Main carrier of a powered hand orthosis, worn on top of a left forearm. Datum: wrist centre, x to the fingers, y to the little finger, z up, mm.
- Forearm: 60 x 44 at the wrist, 70 x 67 at x -92, 79 x 88 at x -168; 2 mm felt between.
- Computer board 85 x 56, M2.5 screws on 58 x 49, USB and network sockets rearward, power, video and audio sockets on the little finger's side, where they stand up to 2.5 over the edge, memory card forward. Above it a touchscreen of equal outline, its face 23.7 over the board's underside and centred at (-170, -18, 67.5), turned 15° about x and 12° about y, pressed with 20 N. A power board between the two has its plugs on the little finger's side too.
- Servo carrier: M3 at (-37, -15, 32) and (-15, -15, 32); cable pull 80 N forward.
- Battery tray: M3 at (-167, 29, 31) and (-146, 29, 31), leaning 65° outward.
- Straps: 18 wide at x -172, 25 at x -31; one of 20 crosses over the arm near x -87.
- Two servo leads in corrugated conduit, 6.6 over its ridges and 5.5 in its grooves, each held by a clip: near (-55, 15, 35) and (-61, -10, 44).

Indoors. Twenty a year, each to another scan.

Every plate follows another scan, so it is printed in PA12 powder, which also allows the box and the curved shell to be one piece. The shell is 3 mm thick, with its inside 2 mm off the skin for the felt.

Only the ends need to grip the arm: a rear cuff under the box and a wrist cuff under the servo carrier. A spine 26 mm wide joins them and leaves the forearm open on both sides. Ribs stiffen it, and a bridge with an opening 30 mm wide lets the 20 mm strap pass.

The box is 56.8 mm wide inside, 0.4 mm clear of the boards on each side. Its rear is open, so the computer slides in and its rear sockets stay reachable. In the wall on the little finger's side, a groove lets the side sockets slide past, and a window bares them and the power board's plugs. The screen lies on three ledges under four barbs and needs no screws. A 20 N press on the ledge above the side sockets' groove bends the 1.4 mm wall outside that groove: with a lever of 5.2 mm and a section 22.5 mm long, that gives 15 MPa at most, a third of what PA12 bears. A slot and a scallop in the front wall bare 1.1 mm of the memory card. With under 4 mm between it and the spine, fingertips can't pinch it; flat tweezers draw it out. The strap slots are 2 mm wider than their straps.

CAD program (CadQuery, mm):

```python
"""Upper plate. Rear cuff with the screen box, spine with the strap's bridge, and wrist cuff."""

import math
import cadquery as cq

FOREARM_ROWS = [(-206, -45, 35, -64, 38, 2.5), (-168, -45, 34, -56, 32, 2.3), (-130, -42, 32, -48, 26, 2.2), (-92, -39, 31, -40, 27, 2.2),
                (-58, -36, 30, -32, 26, 2.2), (-28, -33, 30, -26, 24, 2.2), (0, -30, 30, -22, 22, 2)]
LINER = 2  # orthopaedic felt between skin and shell
WALL = 3
SHELL = LINER + WALL
SLOT_W, SLOT_PLAY = 3, 2
CUFF_FRONT, WRIST_CUFF = -127, (-51, -8)
CUFF_SIDE = [(-200, 70), (-185, -24), (-146, -24), (CUFF_FRONT, -12), (CUFF_FRONT, 8), (-58, 8), (-49, -3), (-14, -3), (WRIST_CUFF[1], 26), (WRIST_CUFF[1], 70)]
SPINE_Y, SPINE_W = -4, 26
BRIDGE_X, BRIDGE_TOP, BRIDGE_PIER, BRIDGE_PANEL = (-106, -68), 39, 4, 1  # a panel is sunk in its top, between two cross ribs
RIB_W, RIB_TOPS = 11, (37, 34)  # the spine's rib behind the bridge leaves the memory card's way free
BOX = cq.Location((-170, -18, 67.5), (1, 0, 0), 15) * cq.Location((0, 0, 0), (0, 1, 0), 12)  # the middle of the screen's face
BOX_W, BOX_WALL, BOX_RIM, BOX_FLOOR, BOX_FRONT, BOX_BACK = 60.4, 1.8, -2, -27.5, 43, -22
BOX_SIDE = [(-44, BOX_RIM), (-40, -30), (BOX_BACK, -30), (BOX_BACK + 2, -58), (47, -58), (46.5, -30), (BOX_FRONT + BOX_WALL, BOX_RIM)]
BOX_INSIDE = BOX_W - 2 * BOX_WALL
BLEND_R, BLEND_TOP, BLEND_W = 15, -28, 5.5  # where the near wall flows into the cuff
PORT_WINDOW, CARD_SLOT = (2.5, 60.5), (14, 2.6)  # window: from and to, behind the computer's front edge; slot: width, and depth under its board
CARD_SCALLOP, CARD_FLARE, CARD_WEB = (16, 9), 2.5, 0.9  # room for the tweezers that draw the card out
PORT_WAY = (2.9, 1, 8.5)  # groove for the computer's side sockets as it slides in: depth, from and to over its board
SCREEN_LEDGES = [(-33, -BOX_INSIDE / 2, 90, 14), (-33, BOX_INSIDE / 2, -90, 14), (BOX_FRONT, 0, 180, 34)]
SCREEN_BARBS = [(-33, -BOX_INSIDE / 2, 90, 8), (-33, BOX_INSIDE / 2, -90, 8), (20, -BOX_INSIDE / 2, 90, 8), (BOX_FRONT, 12, 180, 6)]
LEDGE, BARB, BARB_PLAY = 2, 1.1, 0.15
STRAPS = {"Rear strap": ((-172, 0, -18), 18), "Wrist strap": ((-31, 0, 2), 25)}
SERVO_L = 30
SERVO_LEAD_Z = -21
SERVO_X = -26
SERVOS = {"finger": cq.Location((SERVO_X, -6.5, 43.5), (1, 0, 0), 68), "thumb": cq.Location((SERVO_X, -43.5, 21), (1, 0, 0), 138)}
CRADLE_BOSS_D = 8.5
CRADLE_SCREWS = [(SERVO_X - 11, -15), (SERVO_X + 11, -15)]
CRADLE_BOSS_TOP = 32
PI_L, PI_W, PI_T = 85, 56, 1.5  # Raspberry Pi 4, from its corner at the power socket
HAT_L, HAT_T, STANDOFF = 65, 1.6, 11  # power board, and the spacers under it
SCREEN_BOARD_Z = -5.6
PI_Z = -23.7  # its sockets clear the screen's board, and its pins go 5.4 into the screen's socket
PI = BOX * cq.Location((PI_L / 2, PI_W / 2, PI_Z), (0, 0, 1), 180)
HAT = PI * cq.Location((HAT_L, 0, PI_T + STANDOFF + HAT_T), (0, 1, 0), 180)  # its parts face the computer
PI_HOLES = [(x, y) for x in (3.5, 61.5) for y in (3.5, 52.5)]
SOCKETS = {"thumb": 19.2, "finger": 28.2}  # the middle of its mouth on the board
PLUG_T = 4.8
PLUG_OUT = 3  # how far each stands out of its socket
HOLDER = cq.Location((-157, 34.5, 18), (1, 0, 0), -65)
CELL_W = 50
HOLDER_BANDS = ((-34, -24), (22, 29))
HOLDER_SCREWS = [(-10, -14), (11, -14)]
CONDUIT_D = 6.6
CONDUIT_GROOVE = 5.5
CONDUIT_PITCH = 2.6
CONDUITS = {"finger": (10, 175), "thumb": (10, 220)}  # from and to along their leads
CLIPS = {"finger": (1, (0, -2, -1), 12), "thumb": (8, (0, 0, -1), 16)}  # groove, way and length of the stalk
CLIP_WALL, CLIP_L, CLIP_BARB = 2, 4, 0.5
INSERT_L = 4
FAR = 120  # beyond any piece
ALL = (-FAR, FAR)


def spot(frame, *point):
    return cq.Vector(*(frame * cq.Location(point)).toTuple()[0])


def heading(frame, *way):
    return (spot(frame, *way) - spot(frame, 0, 0, 0)).normalized()


def about(middle, width):
    return middle - width / 2, middle + width / 2


def placed(part, frame):
    return cq.Workplane(obj=part.val().moved(frame))


def block(x, y, z, frame=cq.Location((0, 0, 0))):
    """A box between these limits, in the given frame."""
    corner = cq.Plane(frame * cq.Location((x[0], y[0], z[0])))
    return cq.Workplane(corner).box(x[1] - x[0], y[1] - y[0], z[1] - z[0], centered=False)


def section(x, y0, y1, z0, z1, n, grow):
    """One section of the limb, grown by an offset."""
    y, z, half, edges = (y0 + y1) / 2, (z0 + z1) / 2, (y1 - y0) / 2 + grow, []
    turns = [k * math.pi / 10 for k in range(11)]
    full = [(abs(math.cos(t)) ** n + abs(math.sin(t)) ** n) ** (-1 / n) for t in turns]
    for high in ((z1 - z0) / 2 + grow, -(z1 - z0) / 2 - grow):
        points = [cq.Vector(x, y + half * r * math.cos(t), z + high * r * math.sin(t)) for t, r in zip(turns, full)]
        edges.append(cq.Edge.makeSpline(points, tangents=[cq.Vector(0, 0, high), cq.Vector(0, 0, -high)], parameters=turns, scale=False))
    return cq.Wire.assembleEdges(edges)


def arm_skin(grow):
    return cq.Workplane(obj=cq.Solid.makeLoft([section(*row, grow) for row in FOREARM_ROWS]))


def insert_hole(thread):
    """Hole for a heat-set insert, with room for the screw's tip and a lead-in."""
    radius, depth = (thread + 1) / 2, INSERT_L + 1.2
    profile = [(0, 0), (radius + 0.3, 0), (radius, -0.3), (radius, -depth), (0, -depth)]
    return cq.Workplane("XZ").polyline(profile).close().revolve(360, (0, 0, 0), (0, 1, 0))


def strap_slot(name):
    place, width = STRAPS[name]
    return block(about(0, width + SLOT_PLAY), ALL, (0, SLOT_W), cq.Location(place))


def conduit_clip(lead):
    """An open ring that snaps into one groove of a conduit, on a stalk"""
    groove, toward, stalk = CLIPS[lead]
    path, toward = lead_path(lead), cq.Vector(*toward)
    share = (CONDUITS[lead][0] + (groove + 0.5) * CONDUIT_PITCH) / path.Length()
    way, narrow, flare = path.tangentAt(share), CONDUIT_GROOVE / 2 - CLIP_BARB, (CONDUIT_D - CONDUIT_GROOVE) * CLIP_L / (2 * CONDUIT_PITCH)
    wide, half = narrow + flare, CLIP_L / 2
    # the mouth follows the corrugation, and squeezes it by the barb
    mouth = (
        cq.Workplane("YZ")
        .polyline([(narrow, 0), (wide, half), (-wide, half), (-narrow, 0), (-wide, -half), (wide, -half)])
        .close()
        .extrude(-CONDUIT_D)
    )
    waist, end = CONDUIT_GROOVE / 2 + 0.1, CONDUIT_D / 2 + 0.6
    bore = (
        cq.Workplane("XZ")
        .polyline([(0, -half), (end, -half), (waist, 0), (end, half), (0, half)])
        .close()
        .revolve(360, (0, 0, 0), (0, 1, 0))
    )
    clip = (
        cq.Workplane()
        .circle(CONDUIT_D / 2 + CLIP_WALL)
        .extrude(half, both=True)
        .union(block((0, stalk), about(0, CONDUIT_D + CLIP_WALL), (-half, half)))
        .cut(mouth)
        .cut(bore)
    )
    seat = cq.Plane(origin=path.positionAt(share), xDir=toward - way * toward.dot(way), normal=way)
    return placed(clip, cq.Location(seat))


def servo_end(name):
    return SERVOS[name] * cq.Location((-SERVO_L / 2, 0, SERVO_LEAD_Z), (0, 1, 0), -90)


def plug_end(name):
    return HAT * cq.Location((SOCKETS[name], -PLUG_OUT, HAT_T + PLUG_T / 2), (1, 0, 0), 90)


LEADS = {
    "finger": [(-55, 15, 35.5), (-67, 27, 35), (-76, 45, 35), (-86, 63, 34), (-103, 73, 31), (-123, 73, 29), (-143, 66, 30), (-159, 54, 37), (-167, 43, 51),
               (-168, 31, 62)],
    "thumb": [(-53, -27, 39), (-60, -14, 43), (-65, 2, 45), (-72, 20, 43), (-80, 42, 42), (-88, 62, 42), (-104, 75, 39), (-126, 78, 35), (-149, 71, 35),
              (-167, 58, 41), (-176, 45, 54), (-177, 31, 64)],
}


def lead_path(name):
    start, end = servo_end(name), plug_end(name)
    points = [spot(start, 0, 0, 0), *[cq.Vector(*p) for p in LEADS[name]], spot(end, 0, 0, 0)]
    return cq.Edge.makeSpline(points, tangents=[heading(start, 0, 0, 1), heading(end, 0, 0, -1)], scale=False)


inside, sides = about(0, BOX_INSIDE), about(SPINE_Y, SPINE_W - 1)
way_depth, way_low, way_high = PORT_WAY

blend_turn = math.acos(1 - BLEND_W / BLEND_R)
blend_middle, blend_end = [(BLEND_R * (math.cos(t) - 1), -BLEND_R * math.sin(t)) for t in (blend_turn / 2, blend_turn)]
blend = (
    cq.Workplane("YZ", origin=(BOX_BACK + 1, -BOX_W / 2, BLEND_TOP))
    .moveTo(0, 0)
    .threePointArc(blend_middle, blend_end)
    .lineTo(-BLEND_W, -BLEND_R)
    .lineTo(0, -BLEND_R)
    .close()
    .extrude(BOX_FRONT - BOX_BACK)
)
scallop, scallop_mouth = [
    cq.Sketch().rect(CARD_SCALLOP[0] + 2 * flare, CARD_SCALLOP[1] + 2 * flare).vertices().fillet(3 + flare)
    for flare in (0, CARD_FLARE)
]
card_way = (
    cq.Workplane("YZ", origin=(BOX_FRONT + CARD_WEB, 0, PI_Z))
    .placeSketch(scallop, scallop_mouth.moved(cq.Location((0, 0, CARD_FLARE))))
    .loft()
)
box = (
    cq.Workplane("XZ")
    .polyline(BOX_SIDE)
    .close()
    .extrude(BOX_W / 2, both=True)
    .edges()
    .filter(lambda e: e.Center().x > BOX_FRONT and abs(e.Center().y) > 1)
    .fillet(1)
    .union(blend)
    .cut(block((BOX_BACK + 4, BOX_FRONT), inside, ALL))
    .cut(card_way)
)

panel = (
    cq.Workplane("XZ", origin=(sum(BRIDGE_X) / 2, 0, BRIDGE_TOP - BRIDGE_PANEL + 2.5))
    .rect(BRIDGE_X[1] - BRIDGE_X[0] - 2 * BRIDGE_PIER, 5)
    .extrude(FAR, both=True)
    .edges("|Y")
    .fillet(2)
)
bridge = (
    block(BRIDGE_X, sides, (20, BRIDGE_TOP))
    .faces(">Z")
    .edges("|Y")
    .fillet(2)
    .cut(block((BRIDGE_X[0] + BRIDGE_PIER, BRIDGE_X[1] - BRIDGE_PIER), ALL, (0, BRIDGE_TOP - WALL)))
    .cut(panel)
)

cuffs = cq.Workplane("XZ").polyline(CUFF_SIDE).close().extrude(FAR, both=True).edges("|Y").fillet(6)
# the arm lies open on both sides of the spine
openings = (
    cq.Workplane()
    .pushPoints([((CUFF_FRONT + WRIST_CUFF[0]) / 2, SPINE_Y + side * (SPINE_W + FAR) / 2) for side in (-1, 1)])
    .rect(WRIST_CUFF[0] - CUFF_FRONT + 1, FAR)
    .extrude(FAR, both=True)
    .edges("|Z")
    .fillet(9)
)
plate = (
    arm_skin(SHELL)
    .intersect(cuffs)
    .cut(openings)
    .union(bridge)
    .union(block((CUFF_FRONT - 10, BRIDGE_X[0] + 1), (sides[1] - RIB_W, sides[1]), (20, RIB_TOPS[0])))
    .union(block((BRIDGE_X[1] - 1, WRIST_CUFF[0] + 2), sides, (20, RIB_TOPS[1])))
    .union(placed(box, BOX))
    .cut(block((-FAR, BOX_FRONT), inside, (BOX_FLOOR, 0), BOX))
)

board_top = SCREEN_BOARD_Z + HAT_T + BARB_PLAY
for places, reach, face, root in ((SCREEN_LEDGES, LEDGE, SCREEN_BOARD_Z, SCREEN_BOARD_Z - 2 * LEDGE), (SCREEN_BARBS, BARB, board_top, BOX_RIM)):
    for x, y, turn, length in places:
        catch = (
            cq.Workplane("XZ")
            .polyline([(-1, face), (reach, face), (reach, 0.75 * face + 0.25 * root), (0, root), (-1, root)])
            .close()
            .extrude(length / 2, both=True)
        )
        plate = plate.union(placed(catch, BOX * cq.Location((x, y, 0), (0, 0, 1), turn)))

pi_plane = cq.Plane(PI)
plate = (
    plate
    .union(cq.Workplane(pi_plane).pushPoints(PI_HOLES[1:2]).circle(3.4).extrude(-12))
    .union(cq.Workplane(pi_plane).pushPoints(PI_HOLES[:1] + PI_HOLES[2:]).circle(3.4).extrude(-26))
    .cut(block((-21, 2), about(PI_W / 2, CARD_SLOT[0]), (-CARD_SLOT[1], 0.2), PI))
    .union(block((PORT_WINDOW[1] - 1, PI_L - 2), (-way_depth - 1.4, -1), (way_low - 1.4, way_high + 1.4), PI))
    .cut(block((PORT_WINDOW[1] - 2, FAR), (-way_depth, -0.2), (way_low, way_high), PI))
    .cut(block(PORT_WINDOW, (-10, -0.2), (-0.5, 30), PI))
)

# flat and pad for the battery holder
plate = (
    plate
    .cut(block((HOLDER_BANDS[0][0] - 1, 0), about(0, CELL_W + 6), (-0.3, 3), HOLDER))
    .union(block((HOLDER_SCREWS[0][0] - 6, HOLDER_SCREWS[1][0] + 6), about(HOLDER_SCREWS[0][1], 12), (-14, 0), HOLDER))
)

cradle_bosses = (
    cq.Workplane(origin=(0, 0, CRADLE_BOSS_TOP))
    .pushPoints(CRADLE_SCREWS)
    .circle(CRADLE_BOSS_D / 2)
    .extrude(-12.5)
    .faces(">Z")
    .chamfer(0.5)
)
plate = (
    plate
    .union(cradle_bosses)
    .union(conduit_clip("finger"))
    .union(conduit_clip("thumb"))
    .cut(arm_skin(LINER))
)

for x, y in PI_HOLES:
    plate = plate.cut(placed(insert_hole(2.5), PI * cq.Location((x, y, 0))))
for x, y in HOLDER_SCREWS:
    plate = plate.cut(placed(insert_hole(3), HOLDER * cq.Location((x, y, 0))))
for x, y in CRADLE_SCREWS:
    plate = plate.cut(placed(insert_hole(3), cq.Location((x, y, CRADLE_BOSS_TOP))))

result = plate.cut(strap_slot("Rear strap")).cut(strap_slot("Wrist strap"))
```
